- Stiffens the 3 mm phenolic base plate of a robot that holds itself to ceilings by suction.
- Two per robot, left and right, 40 a year; one pattern should serve both sides.
- Lies on the plate's lower face, between two M3 bolts 300 mm apart. M3 lock nuts, 5.5 mm across flats, tighten against it.
- The suction pulls the plate up with 130 N, roughly midway between the bolts, so each side takes 65 N. The plate itself adds almost no stiffness.
- The plate should bow by no more than 1.5 mm there, or the suction cover nears the concrete.
- Other equipment hangs 18 mm below the plate.
- Outdoor use, damp air. Every gram has to be held up.

Stiffness for little mass calls for depth, and there are 18 mm of it. A stock aluminium angle, 15 x 10 x 1, stands its long leg away from the plate and lays the short one flat for bonding and bolting.

Its second moment of area is about 558 mm⁴. With 65 N in the middle of 300 mm it bends by 65 x 300³ / (48 x 69,000 x 558) = 0.95 mm, within the 1.5 allowed. The stress at the free edge is 4,875 x 10.1 / 558 = 88 MPa, well below the alloy's yield.

The angle is sawn to 312 mm, which leaves 6 mm beyond each bolt. The 3.4 mm holes lie 5.5 mm from the heel, so a lock nut clears the upright leg. They are symmetrical about the middle, so the same piece turned end for end fits the other side. Black anodising protects it from damp. Each weighs 20 g.

The part in CadQuery (millimetres):

```python
"""Spar. An angle from a wheel drive to a front caster; it is the same either way round.

Drawn upside down: z = 0 bears on the plate's lower face, and z runs down from it."""

import cadquery as cq

M3_HOLE = 3.4
SPAR_H = 15
SPAR_W = 10
SPAR_T = 1
SPAR_LINE = 5.5
SPAR_HOLES = 300
SPAR_END = 6
SIDES = (1, -1)

spar = (
    cq.Workplane("YZ")
    .polyline([
        (0, 0),
        (SPAR_W, 0),
        (SPAR_W, SPAR_T),
        (SPAR_T, SPAR_T),
        (SPAR_T, SPAR_H),
        (0, SPAR_H),
    ])
    .close()
    .extrude(SPAR_HOLES / 2 + SPAR_END, both=True)
)
holes = (
    cq.Workplane("XY")
    .pushPoints([(k * SPAR_HOLES / 2, SPAR_LINE) for k in SIDES])
    .circle(M3_HOLE / 2)
    .extrude(SPAR_T)
)

result = spar.cut(holes)
```
